The front of a robot gripper needs a closure that also steadies its four pivot pins. Positions are from the centre line and the tool face, depths from the middle plane. The body's open front lies 12 mm forward. At the middle plane, from which it tapers by 1.2°, the body is 54 mm wide from 30 mm down to 110 mm, widens to 65 mm at 118 mm and ends at 149 mm; its corners are rounded by 9 mm at the top and 24 mm at the bottom. It has M2.5 threads at ±18.5/43, ±9.3/113 and 0/137 mm. The pins, 3 mm thick, end 14 mm forward, at ±17.2/127 and ±7.7/143.5 mm; the links on them reach 9 mm forward. Each outer pin brings up to 250 N. Students handle the gripper, and 3,000 are built a year.

Four pin supports, five screw bosses and a curved rim in one thin shell are a die casting's work, so I use A380. The cover is 6 mm deep with a 2.5 mm front wall, and its outline follows the body's. The outer edge is rounded by 3 mm for the hands around it.

The pins would bend if only the body held them. Four bosses therefore reach 2.8 mm past the joint and stop 0.2 mm short of the links, which also keeps the links from wandering forward. Their holes are 3.05 mm wide and 5.5 mm deep. They hold the last 4.8 mm of each pin, and the play lets the cover go on over all four at once.

The five screw heads sit in 1.5 mm counterbores. Two small holes go through the front near the bottom. After drilling, the casting is tumbled to break its edges, and left unpainted.

The part in build123d (millimetres):

```python
"""Gripper cover."""

import math
from functools import cache
from build123d import *

def tan(angle):
    return math.tan(math.radians(angle))


DRAFT = 1.2
CLEARANCE = {2.5: 2.9, 3: 3.4, 4: 4.5, 5: 5.5, 6: 6.6}
BRACKET_R = 37.5
TILT_LEVEL = -56
BODY_OUTLINE = [(27, -30, 9), (27, -110, 12), (32.5, -118, 14), (32.5, -149, 24)]  # the right half
BODY_THICK, BODY_WALL, BODY_SPLIT, BODY_EDGE, BODY_MOUTH = 36, 2.5, 12, 3, -120
BODY_SCREWS = [(-18.5, -43), (18.5, -43), (-9.3, -113), (9.3, -113), (0, -137)]
FACE_HOLES = [(-10, -136.5), (10, -136.5)]
OUTER_PIVOT = (17.2, -127)
INNER_PIVOT = (7.7, -143.5)
LINK_PLATE = 2.5
LINK_INSIDE = 6.5
BASE_PIN = 3
MOTOR_EAR = 3
MOTOR_SCREWS = [(-15.5, -103), (15.5, -103)]
MOTOR_LUG = 7
LUG_DRAFT = 2
GRIPPER_BOARD_Y, GRIPPER_BOARD_SCREWS = 11, [(side * 18.5, z) for side in (-1, 1) for z in (-52, -93)]


def outline(points, plane=Plane.XZ):
    """A polygon. A third number at a corner rounds it, or chamfers it if negative."""
    with BuildSketch(plane) as sketch:
        flat = [p[:2] for p in points]
        area = sum(a[0] * b[1] - b[0] * a[1] for a, b in zip(flat, flat[1:] + flat[:1]))
        Polygon(*(flat if area > 0 else flat[::-1]), align=None)
        for x, y, size in (p for p in points if len(p) > 2):
            corner = sketch.vertices().sort_by_distance((x, y, 0))[0]
            if size > 0:
                fillet(corner, size)
            else:
                chamfer(corner, -size)
    return sketch.sketch


def turned(points, mode=Mode.ADD, on=Plane.XY):
    """Revolves (radius, height) points about the normal of a plane."""
    section = Plane(on.origin, x_dir=on.x_dir, z_dir=-on.y_dir)
    return revolve(outline(points, section), Axis(on.origin, on.z_dir), mode=mode)


def post(r, foot, top, mode=Mode.ADD, on=Plane.XY, draft=DRAFT):
    """A cast or moulded post, r at its top."""
    return turned([(0, foot), (r + abs(top - foot) * tan(draft), foot), (r, top), (0, top)], mode, on)


def drilled(mouths, d, depth):
    """Holes that run in from each plane, against its normal."""
    with Locations(*[mouth.location for mouth in mouths]):
        Cylinder(d / 2, depth, align=(Align.CENTER, Align.CENTER, Align.MAX), mode=Mode.SUBTRACT)


def facing(points, y, way=-1):
    """Planes at (x, z) points of the gripper that look to its front or its back."""
    return [Plane((x, y, z), x_dir=(1, 0, 0), z_dir=(0, way, 0)) for x, z in points]


def body_outline(y, way, inset=0.0):
    half = [(x - inset, z + (inset if z < BODY_MOUTH else -inset if z > TILT_LEVEL else 0), r - inset * (z != BODY_OUTLINE[1][1])) for x, z, r in BODY_OUTLINE]
    return outline([(x, -way * z, r) for x, z, r in half + [(-x, z, r) for x, z, r in reversed(half)]], facing([(0, 0)], y, way)[0])


@cache
def body_skin():
    with BuildPart() as skin:
        for way in (1, -1):
            extrude(body_outline(0, way), BODY_THICK / 2, taper=DRAFT)
        ends = skin.edges().group_by(Axis.Y)
        fillet(ends[0] + ends[-1], BODY_EDGE)
    return skin.part


BODY_FLOOR = BODY_THICK / 2 - BODY_WALL
PIVOTS = [(side * x, z) for side in (1, -1) for x, z in (OUTER_PIVOT, INNER_PIVOT)]
PIVOT_BOSS, PIVOT_DEPTH = LINK_INSIDE + LINK_PLATE + 0.2, 5.5


def motor_lugs():
    """The motor's seats, which lead the screw's thrust into the side walls"""
    (x, z), half, wall = MOTOR_SCREWS[1], MOTOR_LUG / 2, BODY_OUTLINE[0][0] - BODY_WALL / 2
    with BuildPart() as lugs:
        root = outline([(x - half, z - half, 3), (wall, z - half), (wall, z + half), (x - half, z + half, 3)], facing([(0, 0)], BODY_FLOOR)[0])
        extrude(root, BODY_FLOOR - MOTOR_EAR, taper=LUG_DRAFT)
        mirror(about=Plane.YZ)
    return lugs.part


def body_room(way):
    """The room in the body (way 1) or in its front cover (way -1), less its bosses"""
    bosses = [(BODY_SCREWS, 2.7, -BODY_SPLIT), (PIVOTS, 3.4, way * PIVOT_BOSS)]
    if way > 0:
        bosses += [(GRIPPER_BOARD_SCREWS, 2.7, GRIPPER_BOARD_Y)]
    with BuildPart() as room:
        extrude(body_outline(-BODY_SPLIT, way, BODY_WALL + 0.2), BODY_FLOOR + way * BODY_SPLIT, taper=DRAFT)
        if way > 0:  # the mouth for the links
            extrude(outline([(-BODY_SPLIT, BODY_MOUTH + 1), (BODY_SPLIT, BODY_MOUTH), (BODY_SPLIT, 1.3 * BODY_MOUTH), (-BODY_SPLIT, 1.3 * BODY_MOUTH - 2)], Plane.YZ), BRACKET_R, both=True)
        for points, r, top in bosses:
            for root in facing(points, 0, -way):
                post(r, -BODY_FLOOR - 1, -way * top, Mode.SUBTRACT, root, 0.8)
        if way > 0:
            add(motor_lugs(), mode=Mode.SUBTRACT)
    return room.part


def cover_form():
    with BuildPart() as form:
        add(body_skin())
        split(bisect_by=Plane.ZX.offset(-BODY_SPLIT), keep=Keep.BOTTOM)
        add(body_room(-1), mode=Mode.SUBTRACT)
        for root in facing(PIVOTS, 0, 1):
            post(3.4, -BODY_FLOOR - 1, -PIVOT_BOSS, on=root, draft=2)
    return form.part


with BuildPart() as cover:
    add(cover_form())
    drilled(facing(BODY_SCREWS, -BODY_THICK / 2), CLEARANCE[2.5], BODY_THICK / 2 - BODY_SPLIT)
    drilled(facing(BODY_SCREWS, -BODY_THICK / 2), 5.2, 1.5)
    drilled(facing(FACE_HOLES, -BODY_THICK / 2), 2.5, BODY_WALL)
    drilled(facing(PIVOTS, -PIVOT_BOSS, 1), BASE_PIN + 0.05, PIVOT_DEPTH)

result = cover.part
```
